- First gear of the train from a diesel's crankshaft to a tracked vehicle's transmissions.
- It sits on a 70 mm shaft, on a seat 70 long, whose key is 20 wide and stands 4.5 proud.
- It drives a gear of module 6 with 50 teeth and 20 degree pressure angle, 300 mm away between centres.
- Torque is 2,950 N m, with peaks of 3,340, at 2,000 rpm.
- The case leaves 340 mm of diameter and 102 mm of width. It holds oil.
- The maker can cut teeth but cannot grind them.
- Five a year.

The centre distance and the mating gear ask for 50 teeth. At 2,000 rpm the pitch line runs at 31 m/s, too fast for soft or rough flanks. I choose 42CrMo4, hobbed with 0.1 mm left on each flank, then hardened and sent out for grinding.

The peak force on the teeth is 3,340 / 0.15 = 22 kN. Over 70 mm of width that bends a tooth with about 130 MPa before dynamic effects, and 70 also fills the shaft's seat.

The bore is 69.92, a press fit of 0.08. At a friction of 0.12 the fit alone holds over 6 kN m, so the key is only a second safeguard. Its keyway runs right through, which lets it be broached. The body stays a plain disc without holes, simple to hold and balance.

The part in FreeCAD (millimetres):

```python
"""Engine gear."""

import math
import FreeCAD as App
import Part
from FreeCAD import Vector

SIDES = (-1, 1)
MODULE = 6
GEAR_TEETH = 50
GEAR_W = 70
KEYS = {25: (8, 7, 4, 3.3), 45: (14, 9, 5.5, 3.8), 70: (20, 12, 7.5, 4.9)}  # DIN 6885 by shaft: width, height, depth in shaft and hub


def sin(degrees):
    return math.sin(math.radians(degrees))


def cos(degrees):
    return math.cos(math.radians(degrees))


def tan(degrees):
    return math.tan(math.radians(degrees))


def stepped(z, *lands, inside=False, edge=1):
    """The points (d, z) along a shaft or bore of lands (d, length), its edges chamfered; a press seat has a long lead-in."""
    points, way, beyond = [], -1 if inside else 1, 1e4 if inside else 0
    for k, (d, length) in enumerate(lands):
        near, far = (min(edge, way * (d - other) / 4) for other in (lands[k - 1][0] if k else beyond, lands[k + 1][0] if k + 1 < len(lands) else beyond))
        points += [(d - 2 * way * near, z), (d, z + near)] if near > 0.1 else [(d, z + 3 * (near > 0))]
        z += length
        points += [(d, z - far), (d - 2 * way * far, z)] if far > 0.1 else [(d, z - 3 * (far > 0))]
    return [(round(d, 3), round(z, 3)) for d, z in points]


def bored(z, *lands, edge=1):
    return stepped(z, *lands, inside=True, edge=edge)


def tooth_half(module, teeth, r):
    """Half the angle that a tooth takes at radius r, in radians."""
    pitch, base = module * teeth / 2, module * teeth / 2 * cos(20)
    roll = lambda r: math.sqrt(max(r * r / base / base - 1, 0)) - math.acos(min(base / r, 1))
    return (math.pi / 2 - 0.05) / teeth + roll(pitch) - roll(r)


ENGINE_BORE = bored(0, (69.92, GEAR_W))
module = MODULE
teeth = GEAR_TEETH
width = GEAR_W
hollow = ENGINE_BORE
keyed = 70

pitch = module * teeth / 2
tip, root = pitch + module, pitch - 1.25 * module
half = lambda r: tooth_half(module, teeth, r)
at = lambda r, a: Vector(r * math.cos(a), r * math.sin(a), 0)
corner = 0.22 * module  # the hob's tip radius, which generates the root fillet
sunk = 1.25 * module - corner
inset = (math.pi / 4 + 0.025) * module - sunk * tan(20) - corner / cos(20)
fillet_points = []
for angle in (0, 25, 45, 58, 66, 70):
    x, y = sunk * tan(angle) + corner * sin(angle), pitch - sunk - corner * cos(angle)
    fillet_points.append((math.hypot(x, y), math.pi / teeth - math.atan2(x, y) + (sunk * tan(angle) - inset) / pitch))
(foot, _), heel = fillet_points[-1], fillet_points[0][1]
flank = [fillet_points[-1]] + [(r, half(r)) for r in (foot + (tip - foot) * k / 4 for k in range(1, 5))]

edges = []
for k in range(teeth):
    a, step = 2 * math.pi * k / teeth, 2 * math.pi / teeth
    for way in SIDES:
        for points in (fillet_points, flank):
            curve = Part.BSplineCurve()
            curve.interpolate([at(r, a + way * angle) for r, angle in points])
            edges.append(curve.toShape())
    edges.append(Part.Arc(at(tip, a - half(tip)), at(tip, a), at(tip, a + half(tip))).toShape())
    edges.append(Part.Arc(at(root, a + heel), at(root, a + step / 2), at(root, a + step - heel)).toShape())
profile = Part.Wire(Part.sortEdges(edges)[0])
part = Part.Face(profile).extrude(Vector(0, 0, width))

outline = [Vector(0, 0, 0)] + [Vector(d / 2, 0, z) for d, z in hollow] + [Vector(0, 0, width), Vector(0, 0, 0)]
bore = Part.Face(Part.makePolygon(outline)).revolve(Vector(0, 0, 0), Vector(0, 0, 1), 360)
part = part.cut(bore)

key_w = KEYS[keyed][0]
keyway = Part.makeBox(keyed / 2 + KEYS[keyed][3], key_w, 3 * width, Vector(0, -key_w / 2, -1.5 * width))
part = part.cut(keyway)

result = part
Part.show(result)
```
